- Job: one of a pair of ears that join a hydraulic cylinder to the side of a crawler track, so that the cylinder can push the track outward or pull it in.
- Cylinder eye: 25 mm wide, 40 mm across, on an upright 20 mm pin that must not turn in the ears. One ear lies above the eye, one below, with 0.5 mm of play each.
- Track: a flat upright steel side plate. The pin's centre is 45 mm from its face.
- Load: 27 kN pushing toward the plate and 21 kN pulling away, shared by the two ears.
- Outdoors, in mud, water and concrete grit.
- 120 a year.

Each ear takes half the load: 13.5 kN pushing, 10.5 kN pulling. I cut it from 12 mm S355 plate by laser, because it is a flat shape that welds straight to the track's steel side.

The pin bears on 20 × 12 mm, so the push gives 13,500 / 240 = 56 MPa. The ear is 60 mm wide, which leaves 40 mm of steel beside the hole; pulling stresses that section to 10,500 / 480 = 22 MPa. The nose is a full 30 mm radius round the pin, with 20 mm of metal round the outer half of the hole.

The other end is square, 45 mm from the pin, and gives a 60 mm weld seam on each face. The hole is finished to 20 mm so that a slightly oversize pin can be pressed in and stays still while the cylinder's eye turns on it.

The model, in CadQuery:

```python
"""Short lug."""

import cadquery as cq

RAM_PIN = 20
LUG_T = 12
LUG_R = 30
SHORT_LUG = 45

reach = SHORT_LUG
nose = LUG_R

result = (
    cq.Workplane("XY")
    .moveTo(-reach, -LUG_R)
    .lineTo(nose - LUG_R, -LUG_R)
    .threePointArc((nose, 0), (nose - LUG_R, LUG_R))
    .lineTo(-reach, LUG_R)
    .close()
    .moveTo(0, 0)
    .circle(RAM_PIN / 2)
    .extrude(LUG_T / 2, both=True)
)
```
